This is the rear wall of a circuit breaker's outdoor control cabinet, 1525 mm wide and 995 mm high, which closes a folded shell with 3.5 mm outside radii at the two upper corners. It lies flat against a steel beam, and the spring drive's 25.4 mm thick plate lies against its inside. From the lower left corner, seen from the front, six M16 bolts pass through to the beam at 60, 890 and 1440 mm across, each at heights of 400 and 830 mm; the last four also hold the drive. The drive's 60 mm main shaft passes at 1120 / 430 mm, a gas pipe in a grommet for a 42 mm hole at 620 / 400 mm, and two M12 earth bolts at 70 mm across, at heights of 130 and 270 mm. The drive's forces go to the beam through the M16 bolts. The cabinet itself, about 100 kg with its door and controls, hangs on the beam by this wall. Make 300 a year.

This wall looks as if it carried the drive, but it doesn't. The drive's thick plate and the beam squeeze it between them, and the M16 bolts take the load straight through. It has to close the cabinet, hang it on the beam, carry light parts such as the earth bolts and lie flat. The cabinet's 100 kg or so act about 340 mm in front of the beam, which makes some 330 N m. The three upper bolts hold that against the beam's lower edge, 505 mm below them, with about 220 N each. Round a 24 mm bolt head this bends the sheet to roughly 100 MPa, and DC01 yields at 140 MPa or more, so 1.52 mm is enough.

For the same reason I leave it without folds or ribs. Anything raised would hold the drive's plate off the beam. It is a flat laser-cut blank, welded to the shell and then painted. The upper corners follow the shell's bends, so the weld has no gap to fill.

The bolt holes are 17.5 mm. That allows for the spread between a welded cabinet, a welded beam and a machined drive. The main shaft turns in a 70 mm hole with 5 mm clear all round, so the sheet can't touch it. The pipe's hole is 42 mm for its grommet, and the earth bolts have 13.5 mm.

The model, in build123d:

```python
"""Cabinet back.

The origin is in the middle of the lower edge, on the face that lies against the beam; y points up and z into the cabinet.
The x values in the constants count from a line 560 to the right of the lower left corner."""

from math import atan2, cos, degrees, dist, radians, sin
from build123d import *

CLEAR = {4: 4.5, 5: 5.5, 6: 6.6, 8: 9, 10: 11, 12: 13.5, 16: 17.5, 20: 22, 24: 26}  # clearance holes
GAS_PORTS = (0, 60, 120)
MOUNT_X = (-500, 330, 880)
MOUNT_Z = (400, 830)
SHEET_T, SHEET_BEND = 1.52, 2
CABINET_LEFT = -560
CABINET_RIGHT = 965
CABINET_H = 995
CABINET_W = CABINET_RIGHT - CABINET_LEFT
CABINET_X = (CABINET_LEFT + CABINET_RIGHT) / 2
MAIN_AT = (560, 430)
SHAFT_HOLE = 70
PIPE_HOLE = (GAS_PORTS[1], 400)
PIPE_HOLE_D = 42
EARTH_BAR_AT = (-490, 200)
EARTH_BOLTS = ((0, -70), (0, 70))
UP = (Align.CENTER, Align.CENTER, Align.MIN)
CUT = Mode.SUBTRACT


def polar(radius, angle, centre=(0, 0)):
    return centre[0] + radius * cos(radians(angle)), centre[1] + radius * sin(radians(angle))


def heading(a, b):
    return degrees(atan2(b[1] - a[1], b[0] - a[0]))


def toward(a, b, length):
    return polar(length, heading(a, b), a)


def outline(*corners, on=Plane.XY):
    """A polygon; a third number rounds that corner, or chamfers it if negative."""
    points = []
    for k, c in enumerate(corners):
        cut = len(c) > 2 and c[2] < 0
        points += [toward(c, corners[n % len(corners)], -c[2]) for n in (k - 1, k + 1)] if cut else [c[:2]]
    if sum(a[0] * b[1] - b[0] * a[1] for a, b in zip(points, points[1:] + points[:1])) < 0:
        points.reverse()
    with BuildSketch() as sketch:
        Polygon(*points, align=None)
        for radius in sorted({c[2] for c in corners if len(c) > 2 and c[2] > 0}):
            spots = [c[:2] for c in corners if c[2:] == (radius,)]
            fillet([v for v in sketch.vertices() if any(dist((v.X, v.Y), s) < 1e-4 for s in spots)], radius)
    return on * sketch.sketch


def rounds(d, z0, z1, places=((0, 0),), on=Plane.XY, mode=Mode.ADD):
    """Round bosses between two heights over a plane."""
    with Locations(*[on.location * Pos(x, y, min(z0, z1)) for x, y in places]):
        Cylinder(d / 2, abs(z1 - z0), align=UP, mode=mode)


def holes(d, z0, z1, places=((0, 0),), on=Plane.XY):
    rounds(d, z0, z1, places, on, CUT)


MOUNTS = [(x, z) for x in MOUNT_X for z in MOUNT_Z]


def spots(places, points):
    """Where points of a unit lie on the plate that carries it."""
    return [tuple((place * Pos(*p)).position)[:2] for place in places for p in points]


def about(origin, points):
    return [(x - origin[0], y - origin[1], *rest) for x, y, *rest in points]


def cabinet_wall():
    half, corner = CABINET_W / 2, SHEET_BEND + SHEET_T
    return outline((-half, 0), (half, 0), (half, CABINET_H, corner), (-half, CABINET_H, corner))


with BuildPart() as part:
    extrude(cabinet_wall(), SHEET_T)
    for d, places in ((SHAFT_HOLE, [MAIN_AT]), (PIPE_HOLE_D, [PIPE_HOLE]), (CLEAR[16], MOUNTS), (CLEAR[12], spots([Pos(*EARTH_BAR_AT)], EARTH_BOLTS))):
        holes(d, 0, SHEET_T, about((CABINET_X, 0), places))

result = part.part
```
